A toy robot's left hip needs a trim panel that fills a shallow recess in its plastic shell and lets a touch sensor feel a hand through it. Take the wheel's axle as datum, with u pointing up and back at 56 degrees and v across it: the recess is an ellipse of 84.3 x 49.5 mm, centred at u = 22 with its long axis on u, and 2.4 mm deep; the wheel's arch cuts it off at 34.1 mm from the datum. Its floor has three holes of 3 mm, at least 4.6 mm deep, at (59, 0), (41, 13) and (41, -13), and a wheel of 66 mm turns about the datum, right beside the panel's edge. The sensor foil lies behind the floor, which is 1.8 mm thick, at u = 47.5; it works through 4 mm of plastic in all, and no metal. A child may pull at the panel with 90 N. Indoor use; 100,000 a year.

The panel must look solid, stay thin over the sensor and resist fingernails. I mould it in ABS, which glues well to a plastic shell.

The outline is an ellipse of 84 x 49.2 mm, 0.15 mm clear of the recess all round. An arc of 34.1 mm radius about the axle cuts it off, 1.1 mm outside the tyre.

The rim is 2.8 mm thick, so it stands 0.4 mm above the shell. The field inside it drops to 1.4 mm, which leaves 3.2 mm of plastic over the foil. The step between them slopes, and the ellipse's top edge is rounded by 0.5 mm.

Three pegs of 2.9 mm locate the panel while the glue sets. They are 4.2 mm long, so they can't bottom in their holes, and chamfered to find them. The glue has about 1,170 mm² to work on: 90 N is under 0.1 MPa in a straight pull. The mould's gate goes on the tip of the peg at (59, 0), out of sight and beside the thick rim. Solid, the other two pegs would be twice as thick as the 1.4 mm field before them, and would leave sink marks in it. So each has a 1.5 mm hole up its middle, 4.2 mm deep from the tip, which leaves a wall of 0.7 mm.

The part in CadQuery (millimetres):

```python
"""Left panel. The axle is at x = y = 0 and the recess's floor at z = 0; z points out of the shell, and u lies 56 degrees from x toward y."""

import math
import cadquery as cq

RIB_DRAFT = 0.6
PLAY = 0.1
ARCH_R = 34
HIP_ANGLE = 56
PANEL_AT, PANEL_A, PANEL_B, PANEL_RIM = 22, 42, 24.6, 4.6
PANEL_FIELD = 1.4
PANEL_TOP = 2.8
PANEL_PEGS, PEG_D = [(59, 0), (41, 13), (41, -13)], 3  # along and across the hip
PEG_CORE = 1.5  # keeps sink marks out of the field; the first peg takes the gate and stays solid


def slope(angle):
    return math.tan(math.radians(angle))


def polar(radius, angle, about=(0, 0)):
    return about[0] + radius * math.cos(math.radians(angle)), about[1] + radius * math.sin(math.radians(angle))


def hip(along, across):
    """(x, y) of a place on the hip, given along u and across it."""
    return polar(across, HIP_ANGLE + 90, polar(along, HIP_ANGLE))


def panel_outline(workplane, grow):
    return workplane.ellipse(PANEL_A + grow, PANEL_B + grow, rotation_angle=HIP_ANGLE)


def peg(at, diameter, tip, root):
    """A round peg, boss or core pin along z, which has that diameter at its tip and is wider at its root."""
    length, radius = abs(root - tip), diameter / 2
    return cq.Workplane(
        obj=cq.Solid.makeCone(
            radius,
            radius + length * slope(RIB_DRAFT),
            length,
            cq.Vector(*at, tip),
            cq.Vector(0, 0, math.copysign(1, root - tip)),
        )
    )


panel = panel_outline(cq.Workplane("XY", origin=(*hip(PANEL_AT, 0), 0)), 0).extrude(PANEL_TOP)
panel = panel.faces(">Z").edges().fillet(0.5)

field = panel_outline(cq.Workplane("XY", origin=(*hip(PANEL_AT, 0), PANEL_FIELD)), -PANEL_RIM)
field = panel_outline(field.workplane(offset=PANEL_TOP + 0.1 - PANEL_FIELD), 1.6 - PANEL_RIM).loft()
panel = panel.cut(field)
panel = panel.cut(peg((0, 0), 2 * ARCH_R + 0.2, -1, PANEL_TOP + 1))

pegs = (
    cq.Workplane("XY")
    .pushPoints([hip(*at) for at in PANEL_PEGS])
    .circle((PEG_D - PLAY) / 2)
    .extrude(-4.2)
    .faces("<Z")
    .edges()
    .chamfer(0.4)
)
for at in PANEL_PEGS[1:]:
    pegs = pegs.cut(peg(hip(*at), PEG_CORE, 0, -4.2))

result = panel.union(pegs)
```
